Under the nose of an indoor rover, this piece carries a loose 12 mm glass ball that acts as the third wheel, takes about 2.2 N, crosses 1 mm floor joints and must stay in when the robot is lifted. From the floor point under the ball, x forward and y left in mm, the nose's flat underside lies at z 22.4; it starts at x −42.8 and is 28 wide with a round end of radius 14 about x −3, and a box on it overhangs to y −20 from x −16.2 to 0.2. Two M3 bolts come up at (−37.8, ±9), and two screws with heads 3.6 across and 1.2 high sit against the nose at x −16.8, y −9.1 and −1.6, where a driver must reach them; 50 are needed yearly.

The ball has to snap in by hand and stay. Its seat is 12.5 mm wide and the mouth 11.4 mm, so something must spring by 0.6 mm.

Short petals around the cup would crack: about 8 mm long and 2.25 thick, giving 0.3 mm each, they see 1.5 × 3000 × 2.25 × 0.3 / 7.9² = 49 MPa. Instead one tongue at the rear runs from the plate to the lip, about 18 mm. It tapers from 2.8 mm at the root to 2.2 at the neck, and sees 23 MPa for the whole 0.6 mm.

The piece is PLA, printed plate down and cup up. The tongue bends across its layers, so it is all perimeters.

The lip ends 2.2 mm above the floor, clear of a 1 mm joint. The plate is 2 mm thick and follows the nose, with a ledge toward the overhanging box. Two 5 mm holes clear the screw heads and the driver.

The part in FreeCAD (millimetres):

```python
"""Ball support. Plate under the nose, with a slit cup for the ball. Origin: on the floor under the ball."""

import math
import FreeCAD as App
import Part
from FreeCAD import Vector

PLAY = 0.2  # a side, between a print and what slides into it
M3_CLEAR = 3.4
SMALL_HEAD_D = 3.6
NOTCH_X = 32.2
NOSE_W = 28
NOSE_BOLTS = [(37.2, -9), (37.2, 9)]
PAN_X = 67
NOSE_Z = 22.4
PLATE_T = 2
NOSE_ROUND_X = 72
FOOT_SCREW_X = -8.8
FOOT_SCREW_SPAN = 7.5
LEDGE_X, LEDGE_Y = (49, 65), -20
BALL_D, BALL_X = 12, 75
CUP_D, CUP_Z, CUP_LIP_Z, STEM_D = 17, 6.5, 2.2, 13.6
SEAT_D, MOUTH_D, MOUTH_LAND = 12.5, 11.4, 0.3  # the mouth is measured from the tongue's lip to the far side
SLIT_ANGLES, SLIT_W, SLIT_TOP = (-90, 0, 90), 1, 10.1
TONGUE_W, TONGUE_ANGLE, TONGUE_ROOT, TONGUE_NECK = 6.6, 76, 2.8, 2.2  # short petals would crack, so one long, tapered tongue at the rear springs over the ball
MICRO_L = 22.5
MICRO_W = 11.8
MICRO_MID = MICRO_W / 2 - MICRO_L / 2
FOOT_SCREW_YS = (MICRO_MID - FOOT_SCREW_SPAN / 2, MICRO_MID + FOOT_SCREW_SPAN / 2)
Z_AXIS = Vector(0, 0, 1)


def nose_outline(x):
    """The nose's outline, seen from an origin at x. Like NOSE_BOLTS, PAN_X, LEDGE_X and BALL_X, x is measured from the wheels' axle."""
    back, front, r = NOTCH_X - x, NOSE_ROUND_X - x, NOSE_W / 2
    sides = Part.makePolygon([Vector(front, r, 0), Vector(back, r, 0), Vector(back, -r, 0), Vector(front, -r, 0)])
    nose = Part.Arc(Vector(front, -r, 0), Vector(front + r, 0, 0), Vector(front, r, 0)).toShape()
    return Part.Face(Part.Wire([sides, nose]))


def tongue_block(points):
    """A block as wide as the tongue, from the x and z of its corners."""
    outline = Part.makePolygon([Vector(x, -TONGUE_W / 2, z) for x, z in points + points[:1]])
    return Part.Face(outline).extrude(Vector(0, TONGUE_W, 0))


seat, seat_z = SEAT_D / 2, BALL_D - SEAT_D / 2 + 0.05
lip_x, root_x, neck_x, root_z = seat - MOUTH_D, TONGUE_ROOT - STEM_D / 2, TONGUE_NECK - STEM_D / 2, NOSE_Z - PLATE_T

plate = nose_outline(BALL_X).translated(Vector(0, 0, root_z)).extrude(Vector(0, 0, PLATE_T))
ledge = Part.makeBox(LEDGE_X[1] - LEDGE_X[0], -LEDGE_Y, PLATE_T, Vector(LEDGE_X[0] - BALL_X, LEDGE_Y, root_z))
plate = plate.fuse(ledge).removeSplitter()
for x, y in NOSE_BOLTS:
    plate = plate.cut(Part.makeCylinder(M3_CLEAR / 2, PLATE_T + 2, Vector(x - BALL_X, y, root_z - 1)))
for y in FOOT_SCREW_YS:  # room for the heads of the two screws at the nose, and for the driver
    plate = plate.cut(Part.makeCylinder(SMALL_HEAD_D / 2 + 0.7, PLATE_T + 2, Vector(PAN_X + FOOT_SCREW_X - BALL_X, y, root_z - 1)))

neck = Vector(STEM_D / 2, 0, CUP_Z + math.sqrt(CUP_D ** 2 - STEM_D ** 2) / 2)
lip = Vector(math.sqrt((CUP_D / 2) ** 2 - (CUP_Z - CUP_LIP_Z) ** 2), 0, CUP_LIP_Z)
crown = Vector(0, 0, seat_z + seat)
seat_edge = Vector(seat, 0, seat_z)
seat_mid = Vector(seat * math.sqrt(0.5), 0, seat_z + seat * math.sqrt(0.5))
profile = Part.Wire([
    Part.makePolygon([crown, Vector(0, 0, root_z), Vector(STEM_D / 2, 0, root_z), neck]),
    Part.Arc(neck, Vector(CUP_D / 2, 0, CUP_Z), lip).toShape(),
    Part.makePolygon([lip, Vector(seat, 0, CUP_LIP_Z), seat_edge]),
    Part.Arc(seat_edge, seat_mid, crown).toShape(),
])
cup = Part.Face(profile).revolve(Vector(0, 0, 0), Z_AXIS, 360)
support = plate.fuse(cup).removeSplitter()

slit = Part.makeBox(CUP_D, SLIT_W, SLIT_TOP, Vector(0, -SLIT_W / 2, 0))
for angle in SLIT_ANGLES:
    support = support.cut(slit.rotated(Vector(0, 0, 0), Z_AXIS, angle))

# the tongue's lip
support = support.fuse(tongue_block([
    (-seat - PLAY, CUP_LIP_Z), (lip_x, CUP_LIP_Z), (lip_x, CUP_LIP_Z + MOUTH_LAND), (-seat - PLAY, seat_z - 1),
])).removeSplitter()

# the tongue is cut free in front and at both sides
support = support.cut(tongue_block([
    (neck_x, seat_z), (root_x + SLIT_W, seat_z), (root_x + SLIT_W, root_z), (root_x, root_z), (neck_x, neck.z),
]))
side_slit = Part.makeBox(CUP_D, SLIT_W, root_z, Vector(SLIT_W / 2 - root_x, -SLIT_W / 2, 0))
for angle in (180 - TONGUE_ANGLE / 2, 180 + TONGUE_ANGLE / 2):
    support = support.cut(side_slit.rotated(Vector(0, 0, 0), Z_AXIS, angle))

result = support.removeSplitter()
Part.show(result)
```
